A palm-sized toy quadcopter needs a roof over its electronics. It closes the body without screws, and a repairer must be able to take it off. Millimetres: x from the centre line, y rearward from the middle of the body, z from the ground.

- Frame below: seam z 27.7, outline 27.1 wide, y −27.9 to 27.6, wall 1.1. The nose is a blunt point that falls back to y −25.9 at x ±10.8; from there the front corners are cut to x ±13.6, y −23.9. The rear corners are cut 1.4 × 45°.
- Four lugs on the frame to catch under: underside z 24.0, inner edges x ±10.3, y ±21.2, 3.4 wide.
- Switch slider: stem 3.5 × 4.0, travels 2.0 along y about y 19.6. Its flange, 5.9 × 9.5, has its top at z 32.0 and must stay inside.
- Leads inside rise to z 31.5.
- A video board below gives off about 1 W; the warm air must get out.
- Used indoors and in dry gardens, with falls.
- The mould has no side cores. 200,000 a year.

A light lid with snap hooks is a natural ABS injection moulding. The walls are 0.9 mm, and the roof arches to z 34.8, which clears the leads and the slider's flange.

Four hooks reach down to the lugs. Each is 1.0 mm thick, about 7.7 mm long and springs by 0.45 mm, so it sees 1.5 × 1.0 × 0.45 / 7.7² = 1.1 % strain. ABS stands that for the few times the cover comes off.

The barbs are undercuts, and the mould has no side cores. Above each hook I therefore leave a vent of about 2 × 4.5 mm in the roof, through which steel reaches the top of the barb. The same vents let the warm air out and let a thin blade in to free the hook.

The slider's slot is 4.5 × 7.0 mm: stem plus travel, with 0.5 mm to spare all round, and narrower than the flange. Short ribs reach 1.2 mm below the seam and find the frame's inside. Ribs about 1.2 mm thick would leave sink marks on the outside of a 0.9 mm wall; in ABS they should keep to about 60 % of it, or 0.54 mm. I therefore draw them 0.6 mm thick at the height of the roof's crown, and their draft thins them to about 0.54 mm where they leave the roof and 0.43 mm at the tip.

CAD program (CadQuery, mm):

```python
"""Top cover."""

import math
import cadquery as cq

WALL, RIB = 1.0, 0.6  # under the roof the draft has thinned the ribs to 60 % of the cover's wall, against sink marks
FLANK = 1.1
COVER_WALL = 0.9
DRAFT = 1.0
FINE_DRAFT = 0.6  # bores, ribs and hooks
SHUT_DRAFT = 3.0  # where steel shuts on steel
INSIDE_ROUND = 0.4
LATCH_PLAY = 0.15  # behind a barb
GAP = 0.1  # between mouldings that only lie against each other
SEAM_LOW, SEAM_MID, SEAM_TOP = 14.7, 21.0, 27.7
LOWER_HALF, UPPER_HALF = 14.5, 13.8  # half widths
NOSE_Y, TAIL_Y = -28.1, 27.8
CORNER_X, CORNER_Y, CORNER_ANGLE = 10.9, -26.1, 36  # the facet between nose and flank
TAIL_CORNER_X, TAIL_CORNER_ANGLE = 12.3, 45
ROOF_Z, ROOF_RADIUS, ROOF_SLOPE, ROOF_ROUND = 34.8, 270, 8.5, 0.6
HOOK_W, BARB = 3.4, 0.45
RIB_YS = (-14.0, 14.0)  # the flanks' locating ribs stand at three quarters of this
PIVOT_X = 20.5
SWITCH_Y = 19.6
SLIDE_SWITCH_TRAVEL = 2  # travel from one position to the next
COVER_HOOK_X, COVER_HOOK_Y, COVER_LUG_Z, VENT_W, VENT_L = 10.2, 21.2, 24.0, 2.2, 4.8
SLIDER_W = 3.5
SLIDER_L = 4.0
SLIDER_FLANGE = 31.0
SLOT_PLAY = 0.5


def tan(degrees):
    return math.tan(math.radians(degrees))


def outline(*points):
    return cq.Workplane("XY").polyline(points).close()


def drafted(sketch, z0, z1, draft=DRAFT):
    """The sketch, true to size at z0, drawn to z1 and narrowing on the way."""
    solid = sketch.extrude(abs(z1 - z0), taper=draft)
    if z1 < z0:
        solid = solid.mirror("XY")
    return solid.translate((0, 0, z0))


def slab(x, y, z, draft=0):
    """A block between pairs of coordinates; with draft it narrows from the first z to the second."""
    (x0, x1), (y0, y1) = sorted(x), sorted(y)
    return drafted(outline((x0, y0), (x1, y0), (x1, y1), (x0, y1)), *z, draft)


def across(points, y, width):
    """A profile in x and z, drawn along y."""
    return cq.Workplane("XZ", origin=(0, y + width / 2, 0)).polyline(points).close().extrude(width)


def about(middle, width):
    return middle - width / 2, middle + width / 2


def both(solid):
    """A feature of the left side, and its mirror image on the right."""
    return solid.mirror("YZ", union=True)


def plan(half, inset=0.0):
    """The fuselage from above, at the lowest seam."""
    side = [
        (CORNER_X, CORNER_Y),
        (half, CORNER_Y + (half - CORNER_X) * tan(CORNER_ANGLE)),
        (half, TAIL_Y - (half - TAIL_CORNER_X) * tan(TAIL_CORNER_ANGLE)),
        (TAIL_CORNER_X, TAIL_Y),
    ]
    sketch = outline((0, NOSE_Y), *side, *[(-x, y) for x, y in reversed(side)])
    return sketch.offset2D(-inset, "intersection") if inset else sketch


def upper_form(wall=0.0):
    """Frame and top cover as one solid, under a roof that arches along and falls to both sides."""
    arch = cq.Workplane("YZ").center(0, ROOF_Z - ROOF_RADIUS).circle(ROOF_RADIUS - wall).val()
    half_roof = cq.Solid.extrudeLinear(arch, [], cq.Vector(1, 0, -tan(ROOF_SLOPE)) * (2 * LOWER_HALF))
    form = both(drafted(plan(UPPER_HALF, wall), SEAM_LOW, ROOF_Z + 1).intersect(cq.Workplane(obj=half_roof)))
    return (
        form.edges()
        .filter(lambda e: e.Center().z > SEAM_TOP + 2 and abs(e.Center().x) > 1)
        .fillet(INSIDE_ROUND if wall else ROOF_ROUND)
    )


def cover_vent(end):
    """A slot in the roof: it lets warm air out and a blade in, to free the hook. Its steel forms the top of the barb."""
    catch = COVER_LUG_Z - LATCH_PLAY
    inner = COVER_HOOK_X - (ROOF_Z - catch) * tan(SHUT_DRAFT)
    return slab((inner, inner + VENT_W), about(end * COVER_HOOK_Y, VENT_L), (ROOF_Z, catch), SHUT_DRAFT)


def slider_slot():
    return slab(
        about(0, SLIDER_W + 2 * SLOT_PLAY),
        about(SWITCH_Y, SLIDER_L + SLIDE_SWITCH_TRAVEL + 2 * SLOT_PLAY),
        (ROOF_Z, SLIDER_FLANGE),
    )


catch = COVER_LUG_Z - LATCH_PLAY
x0, x1 = COVER_HOOK_X - (ROOF_Z - catch) * tan(SHUT_DRAFT), COVER_HOOK_X
tip = COVER_HOOK_X + GAP + BARB
mid_wall = upper_form(WALL / 2)

cover = upper_form().intersect(slab((-40, 40), (-40, 40), (SEAM_TOP, ROOF_Z + 1)))
cover = cover.cut(upper_form(COVER_WALL))
for end in (-1, 1):
    cover = cover.cut(both(cover_vent(end)))
    hook = (
        across(
            [
                (x0 - WALL, ROOF_Z),
                (x1 - WALL, catch),
                (x1 - WALL, catch - 1.7),
                (x1 - 0.2, catch - 1.7),
                (tip, catch - 0.4),
                (tip, catch),
                (x1, catch),
                (x0, ROOF_Z),
            ],
            end * COVER_HOOK_Y,
            HOOK_W,
        )
        .intersect(slab((0, PIVOT_X), about(end * COVER_HOOK_Y, HOOK_W), (ROOF_Z, SEAM_MID), FINE_DRAFT))
        .intersect(mid_wall)
    )
    cover = cover.union(both(hook))
cover = cover.cut(slider_slot())

# Ribs that find the frame
ribs = [
    slab((UPPER_HALF - 2.5, UPPER_HALF), about(y * 0.75, RIB), (ROOF_Z, SEAM_TOP - 1.2), FINE_DRAFT)
    for y in RIB_YS
]
ribs += [
    slab(about(x, RIB), y, (ROOF_Z, SEAM_TOP - 1.2), FINE_DRAFT)
    for x, y in ((2, (NOSE_Y, NOSE_Y + 2.9)), (6, (TAIL_Y - 2.5, TAIL_Y)))
]
room = mid_wall.intersect(slab((-40, 40), (-40, 40), (SEAM_TOP, ROOF_Z))).union(
    drafted(plan(UPPER_HALF, FLANK + 0.3), SEAM_TOP, SEAM_TOP - 1.2, 12)
)
for rib in ribs:
    cover = cover.union(both(rib.intersect(room)))

result = cover
```
